Each rotor of a toy quadcopter has a motor that enters its socket from below. Design the cup that shuts it in. Datum: motor axis, z from the ground, +x toward the body.

- Motor: 7.0 diameter, z 9.3 to 25.3, lower rim 0.5 wide. Two 0.5 mm leads leave below.
- Socket: 9.8 across, lower face z = 18. At ±60 degrees hang two sprung bars, inner radius 5.0, z 14.8 to 16.0, each with a 3.3 wide gap above.
- Spoke along +x: 2.9 wide, underside from z 18.15 at radius 4.2 to 22.85 at 23.2, with an open wire groove to be covered. The ring's wall starts at 22.6.
- LED, 1.6 x 0.8, lens 1.1 x 0.8, shining down under a lid at x = -6.4, z = 18. Its two 0.3 mm leads leave above and run to the spoke's groove.
- Rubber foot: 4.6 stem, shoulder at z = 4.1, tabs 1.6 wide at ±120 degrees up to z = 7.8.

Fitting a propeller pushes the motor down with up to 50 N. 800,000 a year.

At 800,000 a year a screw per pod would cost more than a snap, so the cup clicks in. Two barbs reach 5.3 mm radius, pass the 5.0 mm bars and rest 0.15 mm above them. I injection mould it in ABS and part the mould at the barbs' crest, so they need no slide.

Three ribs at 6.9 mm grip the can without a precise bore. Three ledges end 0.1 mm under its rim and take the 50 N: 50 / (3 x 1.6 x 0.5) = 21 MPa; the barbs' hold is to be tested.

A duct on the +x side lifts the leads past the motor. It runs on into an arm, about 1 mm thick, that closes the spoke's groove and stops at 22.3 mm, short of the ring.

Opposite, a 2.2 mm pocket holds the LED over a 1.4 mm hole. A rebate round the rim leads its wires to the duct.

Two windows at ±120 degrees catch the foot's tabs.

The part in build123d (millimetres):

```python
"""Pod cup."""

import math
from functools import cache
from build123d import *

WALL = 1
DRAFT = 0.02  # lean of upright walls, a little over 1 degree
RING_H = 7.6
SEAM = 26.2  # middle of the ring's height
DECK = SEAM + RING_H / 2
POD_TOP, POD_JOINT, POD_BOTTOM = 26.6, 18, 3.1
SOCKET_R = 4.9
SOCKET_BORE = 7.05
CRUSH_D, CRUSH_L, CRUSH_SPAN, CRUSH_RIBS = 6.9, 3.5, 6, (60, 180, 300)  # narrow ribs that the 7 mm can crushes, at its lower end
CUP_R, CUP_BOTTOM_R, CUP_BORE = 4.85, 4.5, 7.1
SPOKES = (0, 120, 240)
SPOKE_IN, SPOKE_OUT = (4.2, 18.15), (23.2, 22.85)  # radius and height of the spokes' underside
DEEP_W = 2.9
ARM_T, ARM_END = 1.1, 22.3  # the cup's arm closes the deep spoke from below
GROOVE_W = 1.2
WINDOW_W = 1.8
CUP_LINTEL = 7.8
STIRRUPS = (60, -60)
STIRRUP_R = 5
STIRRUP_Z = (14.8, 16)
BARB, BARB_SPAN, BARB_CREST, BARB_PLAY = 0.3, 32, 16.6, 0.15
LEDGE_R, LEDGE_W, LEDGE_PLAY = 2.9, 1.6, 0.1  # three ledges under the can's rim take the push on the propeller
LAMP_X, LAMP_HOUSING_D, LAMP_NECK, LAMP_BOTTOM, LID_T = -6.4, 4.2, 3.2, 12.6, 1.3
LAMP_POCKET_D, LAMP_WINDOW_D, LAMP_Z = 2.2, 1.4, LAMP_BOTTOM + WALL
DUCT_X, DUCT_BOTTOM = 6, 6
REBATE_R, REBATE_Z = 3.95, 16.4  # way for the lamp's leads round the motor
FOOT_D = 4.6
MOTOR_L = 16
MOTOR_Z = POD_TOP - LID_T


def outline(points, z, inset=0.0, rise=0.0, lean=DRAFT):
    """The outline as a face at height z, each edge moved in by inset and by its lean over rise."""
    rows = [(*p, *(0, lean)[len(p) - 2:]) for p in points]
    if rows[0][0] == 0:
        rows = rows[1:] + [(-a[0], a[1], *b[2:]) for a, b in zip(rows[-2::-1], rows[::-1])]
    edges = []
    for a, b in zip([rows[-1], *rows], rows):
        run = Vector(b[:2]) - Vector(a[:2])
        inward, turn = Vector(-run.Y, run.X).normalized(), 2 * math.degrees(math.atan(2 * b[2] / run.length))
        move = inset * math.hypot(1, b[3]) + rise * b[3]
        edges.append((Vector(*b[:2], z), inward.rotate(Axis.Z, -turn), inward.rotate(Axis.Z, turn), move, Vector(*a[:2], z) + run / 2 + inward * (move - b[2]) if b[2] else None))
    corners = []
    for (corner, _, m, p, _), (_, n, _, q, _) in zip(edges, [*edges[1:], edges[0]]):
        cross = m.X * n.Y - m.Y * n.X
        corners.append(corner + (Vector(p * n.Y - q * m.Y, q * m.X - p * n.X) / cross if abs(cross) > 1e-6 else m * p))
    return Face(Wire([Edge.make_three_point_arc(a, edge[4], b) if edge[4] is not None else Edge.make_line(a, b) for a, b, edge in zip([corners[-1], *corners], corners, edges)]))


def block(points, z0, z1, inset=0.0, level=None, lean=DRAFT):
    """A block with leaning walls from z0 to z1, whose outline is given at level (at z0 if left out)."""
    level = z0 if level is None else level
    with BuildPart() as part:
        loft([outline(points, z, inset, z - level, lean) for z in (z0, z1)], ruled=True)
    return part.part


def oblong(x0, x1, width):
    return [(x0, -width / 2), (x1, -width / 2), (x1, width / 2), (x0, width / 2)]


def turned(profile, span=360):
    """A solid of revolution about z from (radius, height) corners; a sector lies evenly about +x."""
    with BuildPart() as part:
        with BuildSketch(Plane.XZ.rotated((0, 0, -span / 2))):
            Polygon(*profile, align=None)
        revolve(axis=Axis.Z, revolution_arc=span)
    return part.part


def post(d, z0, z1, lean=DRAFT):
    """A round post of diameter d at its free end z1, thicker toward its root z0."""
    return turned([(0, z0), (d / 2 + lean * abs(z1 - z0), z0), (d / 2, z1), (0, z1)])


def spoke_z(r):
    """Height of the spokes' underside."""
    return SPOKE_IN[1] + (r - SPOKE_IN[0]) * (SPOKE_OUT[1] - SPOKE_IN[1]) / (SPOKE_OUT[0] - SPOKE_IN[0])


def slice_xz(profile, width):
    """A flat plate of that width about the xz plane."""
    with BuildPart() as part:
        with BuildSketch(Plane.XZ):
            Polygon(*profile, align=None)
        extrude(amount=width / 2, both=True)
    return part.part


def crush_ribs(root, mouth):
    """Three straight ribs in a bore, with a lead-in at the mouth."""
    r, back = CRUSH_D / 2, SOCKET_BORE / 2 + 0.25
    one = turned([(back, root), (r, root), (r, mouth + math.copysign(0.5, root - mouth)), (back, mouth)], CRUSH_SPAN)
    return [one.rotate(Axis.Z, a) for a in CRUSH_RIBS]


@cache
def cup_window():
    return slice_xz([(3.05, POD_BOTTOM - 1), (CUP_R + 1, POD_BOTTOM - 1), (CUP_R + 1, CUP_LINTEL), (3.4, CUP_LINTEL)], WINDOW_W)


floor, bore, catch = POD_BOTTOM + WALL, CUP_BORE / 2, STIRRUP_Z[1] + BARB_PLAY
with BuildPart() as cup:
    add(turned([(0, POD_BOTTOM), (CUP_BOTTOM_R - 0.4, POD_BOTTOM), (CUP_BOTTOM_R, POD_BOTTOM + 0.5), (CUP_R, BARB_CREST), (CUP_R, POD_JOINT), (0, POD_JOINT)]))
    with Locations((LAMP_X, 0)):
        r = LAMP_HOUSING_D / 2
        add(turned([(0, LAMP_BOTTOM), (r - 0.55, LAMP_BOTTOM), (r - 0.08, LAMP_BOTTOM + 0.5), (r, POD_JOINT), (0, POD_JOINT)]))
    add(block(oblong(LAMP_X, -bore, LAMP_NECK), LAMP_BOTTOM + 0.6, POD_JOINT, level=POD_JOINT, lean=-DRAFT))
    with BuildPart():  # the wire duct, and the arm that closes the deep spoke
        knee = SOCKET_R + 0.1
        add(slice_xz([(bore, DUCT_BOTTOM), (DUCT_X - 0.5, DUCT_BOTTOM), (DUCT_X - 0.1, DUCT_BOTTOM + 0.4), (DUCT_X + 0.1, POD_JOINT - 1.6), (DUCT_X + 1, spoke_z(DUCT_X + 1) - ARM_T), (ARM_END, spoke_z(ARM_END) - ARM_T),
                      (ARM_END, spoke_z(ARM_END) - 0.05), (knee + 0.1, spoke_z(knee + 0.1) - 0.05), (knee, POD_JOINT), (bore, POD_JOINT)], DEEP_W + 1))
        add(block(oblong(0, ARM_END + 1, DEEP_W), DUCT_BOTTOM - 1, DECK, level=POD_JOINT, lean=-DRAFT / 2), mode=Mode.INTERSECT)
    add([turned([(CUP_R - 0.3, catch), (STIRRUP_R + BARB, catch), (STIRRUP_R + BARB, BARB_CREST), (CUP_R + 0.1, POD_JOINT), (CUP_R - 0.3, POD_JOINT)], BARB_SPAN).rotate(Axis.Z, a) for a in STIRRUPS])
    add(turned([(0, POD_BOTTOM - 1), (FOOT_D / 2 + 0.05, POD_BOTTOM - 1), (FOOT_D / 2 + 0.05, floor), (bore - 0.05, floor), (bore + 0.08, REBATE_Z - 0.4), (REBATE_R, REBATE_Z), (REBATE_R, POD_JOINT + 1), (0, POD_JOINT + 1)]), mode=Mode.SUBTRACT)
    add(block(oblong(2, DUCT_X - WALL, GROOVE_W - 0.1), DUCT_BOTTOM + WALL, POD_JOINT + 1, lean=-DRAFT / 2), mode=Mode.SUBTRACT)
    with Locations((LAMP_X, 0)):
        add([post(LAMP_POCKET_D, POD_JOINT + 1, LAMP_Z, DRAFT / 2), post(LAMP_WINDOW_D, LAMP_BOTTOM - 1, LAMP_BOTTOM + 2, 0)], mode=Mode.SUBTRACT)
    with BuildSketch(Plane.XY.offset(REBATE_Z + 0.05)):
        Polygon((LAMP_X, -0.55), (-bore, -0.55), (-bore + 0.3, 1.6), (-REBATE_R - 0.5, 0.55), (LAMP_X, 0.55), align=None)  # from the lamp's pocket to the rebate
    extrude(amount=3, mode=Mode.SUBTRACT)
    add([cup_window().rotate(Axis.Z, a) for a in SPOKES[1:]], mode=Mode.SUBTRACT)
    ledge = block(oblong(LEDGE_R, bore + 0.2, LEDGE_W), floor - 0.2, MOTOR_Z - MOTOR_L - LEDGE_PLAY, level=MOTOR_Z - MOTOR_L, lean=DRAFT / 2)
    add([ledge.rotate(Axis.Z, a) for a in CRUSH_RIBS])
    add(crush_ribs(floor, MOTOR_Z - MOTOR_L + CRUSH_L))

result = cup.part
```
